The piston of a collision sensor must show its height to a switch on the unpressurised side of a post. Design the link between them. Zero is the underside of the piston's floor, plus toward the switch.

The floor is 3.5 mm thick with an 8 mm hole, and has 6 bar above it, 17 at worst. The post begins at +13 at rest. Its way is 6.4 mm wide, with a 6 × 2 mm O-ring at +16. The piston rises 9.5 mm. A steel disc, fixed by an M3 × 8 countersunk screw, must sit at +26.

Before the unit is closed, that disc catches on the post and the link holds the piston against 300 N of springs. Below the floor is a bearing with a 20 mm bore, and under it a disc with a 9.4 mm hole, 5.5 mm deep from −3. That disc must be held from falling out. The air may be damp. Quantity: 300 a year.

Damp air and a sliding seal call for a bright surface that doesn't rust, so I turn it from 303 stainless, which cuts cleanly. Press seat, sealing face and thread come from one chucking and run true.

The 6 mm rod suits the O-ring and ends in a 20° taper that enters it without cutting. An 8.04 mm seat is pressed into the floor, with sealant. Under it is a 14 mm collar, 2 mm thick. When the springs push the piston off the post, the floor bears on this collar, so the press fit doesn't carry the 300 N. The M3 thread does, at 300/5 = 60 MPa.

Below the collar a 9 mm stub, 5.5 mm long, enters the loose disc. Its groove takes a second 6 × 2 mm O-ring, 10 mm outside, which grips the 9.4 mm hole and keeps disc and needles in place during assembly.

The part in build123d (millimetres):

```python
"""Target rod. Pressed into the piston from below, with sealant, up to its collar. Origin: the middle of that collar's top."""

from math import radians, tan
from build123d import *

HEIGHT = 90
STROKE = 9.5
EDGE, FINE_EDGE = 0.4, 0.2
LEAD_IN = 1
PRESS = 0.02  # the press seat's radius is so much over its hole's
DRILL_POINT = 140
PITCH = {3: 0.5, 5: 0.8, 6: 1, 8: 1.25, 10: 1.5}
HUB_TOP = 26
PILOT_DEPTH = 2
NECK_L = 20
HEAD_T = 8.5
PIVOT_DROP = 2
SEAL_LEAD_ANGLE = 20
ROCK_GAP = 3.5
PISTON_FLOOR = 3.5
DISC_T = 3
NOSE_L = 3
BEARING_T = 2
RACE_T = 1
ROD_D = 6
ROD_SEAT_D = 8
ROD_COLLAR_D = 14
ROD_COLLAR_T = 2
ROD_CORD = 2
ROD_GROOVE_W = 2.6
ROD_SEAL_AT = 3
STUB_D = 9
STUB_L = 5.5
TARGET_T = 2.5
TARGET_ROOM = 0.3
SUNK_SCREW = 3
ROD_TAP, ROD_DRILL = 6.5, 8
LID_DEPTH = 0.7
STEM_Z = HUB_TOP - PILOT_DEPTH
LAND_Z = STEM_Z + NECK_L
PIVOT_Z = LAND_Z - PIVOT_DROP
PISTON_Z = LAND_Z + HEAD_T + ROCK_GAP
BEARING_Z = PIVOT_Z + NOSE_L + DISC_T
SEAT_TOP = BEARING_Z + BEARING_T + RACE_T - PISTON_Z
ROD_Z = PISTON_Z + SEAT_TOP
RETAINER_AT = -ROD_COLLAR_T - ROD_SEAL_AT
TARGET_Z = HEIGHT - LID_DEPTH - TARGET_ROOM - STROKE - TARGET_T


def point_length(d, angle=DRILL_POINT):
    return d / 2 / tan(radians(angle / 2))


def outline(*corners, plane=Plane.XZ):
    """A sketch through corners (u, v), or (u, v, chamfer or fillet, size)."""
    with BuildSketch(plane) as sketch:
        with BuildLine():
            Polyline(*[c[:2] for c in corners], close=True)
        make_face()
        for u, v, finish, size in (c for c in corners if len(c) == 4):
            finish(sketch.vertices().sort_by_distance((u, v, 0))[0], size)
    return sketch.sketch


def hole(d, depth, core=None, core_depth=None, mouth=EDGE, point=DRILL_POINT):
    """A drilled hole down from z = 0 with a countersunk mouth; a tapped or counterbored one goes on at its core's size."""
    core, core_depth = core or d, core_depth or depth
    step = [(core / 2, -depth), (core / 2, -core_depth)] if core < d else []
    with BuildPart(mode=Mode.PRIVATE) as tool:
        revolve(outline((0, 0), (d / 2 + mouth, 0), (d / 2, -mouth), (d / 2, -depth), *step, (0, -core_depth - point_length(core, point))), Axis.Z)
    return tool.part


def tapped(d, depth, drilled, mouth=EDGE):
    return hole(d, depth, d - PITCH[d], drilled, mouth)


def target_rod_section():
    """Without the stub's groove."""
    rod, seat, collar, stub = ROD_D / 2, (ROD_SEAT_D + 2 * PRESS) / 2, ROD_COLLAR_D / 2, STUB_D / 2
    top, step, end = TARGET_Z - ROD_Z, PISTON_FLOOR - FINE_EDGE, -ROD_COLLAR_T - STUB_L
    return outline((0, top), (rod - LEAD_IN * tan(radians(SEAL_LEAD_ANGLE)), top), (rod, top - LEAD_IN), (rod, step), (seat, step, chamfer, FINE_EDGE), (seat, 0),
                   (collar, 0), (collar, -ROD_COLLAR_T, chamfer, FINE_EDGE), (stub, -ROD_COLLAR_T), (stub, end, chamfer, EDGE), (0, end))


with BuildPart() as part:
    revolve(target_rod_section(), Axis.Z)
    with BuildSketch(Plane.XZ):
        with Locations((ROD_D / 2, RETAINER_AT)):
            Rectangle(ROD_CORD, ROD_GROOVE_W, align=(Align.MIN, Align.CENTER))
    revolve(axis=Axis.Z, mode=Mode.SUBTRACT)
    with Locations((0, 0, TARGET_Z - ROD_Z)):
        add(tapped(SUNK_SCREW, ROD_TAP, ROD_DRILL), mode=Mode.SUBTRACT)

result = part.part
```
